In a robot's elbow drive, a rod's bearing turns on this part inside a fork. From the bearing's mid-plane, the fork's two ears run from 30 to 68 mm on either side, and both have 50 mm bores. The bearing has a 40 mm bore and is 23 mm wide. A separate 50 mm cup comes in through the second ear; it fits over a 40 mm end, its floor is 44 mm from the mid-plane, and an M10 screw through that floor must clamp the bearing's inner ring between cup and pin. The first ear has two tapped M6 holes, 34 mm either side of the axis. A seal's lip runs on a 50 mm land between 15 and 23 mm from the mid-plane, on the first ear's side. The rod pulls and pushes with up to 42 kN. Each robot has two, so 2,000 a year.

The pin goes in from one side, so its diameters step down: a flange, 49.96 mm through the first ear, then 40 mm through the bearing. The step lies 11.5 mm from the mid-plane, where the inner ring stops.

The 40 mm end reaches 40 mm past the mid-plane. That is 4 mm short of the cup's floor, so the M10 screw squeezes the bearing and not the pin's end. Its thread is 22 mm deep.

With each ear carrying 21 kN at its middle, bending is at most 21 × (49 − 5.75) = 910 N m, or 145 MPa in the 40 mm section. I use 42CrMo4, which leaves room for shocks.

The 84 x 6 mm flange has two 6.6 mm holes for M6 screws, which keep the pin from turning and creeping out. A small cone at the end of the 50 mm land lets the seal slide on. Both seats are turned in one chucking, so they run true to each other.

CAD program (CadQuery, mm):

```python
"""Rod pin."""

import math
import cadquery as cq


def polar(radius, angle):
    return radius * math.cos(math.radians(angle)), radius * math.sin(math.radians(angle))


def ring(radius, count, start=0):
    return [polar(radius, start + 360 * k / count) for k in range(count)]


LEAD_IN = 0.8
SLIP = 0.04
PITCH = {4: 0.7, 5: 0.8, 6: 1, 8: 1.25, 10: 1.5, 12: 1.75, 16: 2, 19: 1, 20: 2.5, 25: 1.5, 30: 2, 32: 1.5, 36: 2, 40: 1.5, 50: 1.5, 14: 1.5}
CLEAR = {4: 4.5, 5: 5.5, 6: 6.6, 8: 9, 10: 11, 12: 13.5, 16: 17.5, 20: 22}
ROD_BEARING = (40, 80, 23)
FORK_OUT = 68
ROD_PIN_D = 50
ROD_PIN_FLANGE = (84, 6)
ROD_PIN_SCREWS = ring(34, 2), 6
CUP_FLOOR = 44


def steps(start, *lands, ends=LEAD_IN):
    """A turned contour (r, z) from lands (diameter, up to z); ends breaks both ends."""
    points, z = [], start
    for d, to in lands:
        points += [(d / 2, z), (d / 2, to)]
        z = to
    (r0, z0), (r1, z1) = points[0], points[-1]
    return [(r0 - ends, z0), (r0, z0 + ends), *points[1:-1], (r1, z1 - ends), (r1 - ends, z1)]


def turned(outside, inside=None):
    """A body of revolution between an outer and an inner contour, both rising in z."""
    inside = inside or [(0, outside[0][1]), (0, outside[-1][1])]
    return cq.Workplane("XZ").polyline([*outside, *inside[::-1]]).close().revolve(360, (0, 0), (0, 1))


def core_depth(d, depth):
    return depth + 2 * PITCH[d]


def tap(d, depth):
    """The tool for a blind tapped hole, which ends in its core hole and the drill's point."""
    r, core, deep = d / 2, round(d - PITCH[d], 1) / 2, core_depth(d, depth)
    point = core / math.tan(math.radians(59))
    return turned([(core, -deep), (core, -depth), (r, -depth), (r, 1)], [(0, -deep - point), (0, 1)])


def lip_lead(contour, d, rise=LEAD_IN, length=1.5 * LEAD_IN):
    """The contour with a cone where the land of this diameter enters a seal's lip."""
    k = max(k for k, (r, _) in enumerate(contour) if r == d / 2)
    r, z = contour[k]
    return [*contour[:k], (r, z - length), (r - rise, z), *contour[k + 1:]]


ROD_PIN = steps(-FORK_OUT - ROD_PIN_FLANGE[1], (ROD_PIN_FLANGE[0], -FORK_OUT), (ROD_PIN_D - SLIP, -ROD_BEARING[2] / 2), (ROD_BEARING[0], CUP_FLOOR - 4))
ROD_PIN = lip_lead(ROD_PIN, ROD_PIN_D - SLIP)
ROD_PIN_THREAD = (10, 22)

screw_points, screw_d = ROD_PIN_SCREWS
screw_holes = (
    cq.Workplane("XY", origin=(0, 0, -FORK_OUT - ROD_PIN_FLANGE[1]))
    .pushPoints(screw_points)
    .circle(CLEAR[screw_d] / 2)
    .extrude(ROD_PIN_FLANGE[1] + 1)
)

result = (
    turned(ROD_PIN)
    .cut(screw_holes)
    .cut(tap(*ROD_PIN_THREAD).translate((0, 0, ROD_PIN[-1][1])))
)
```
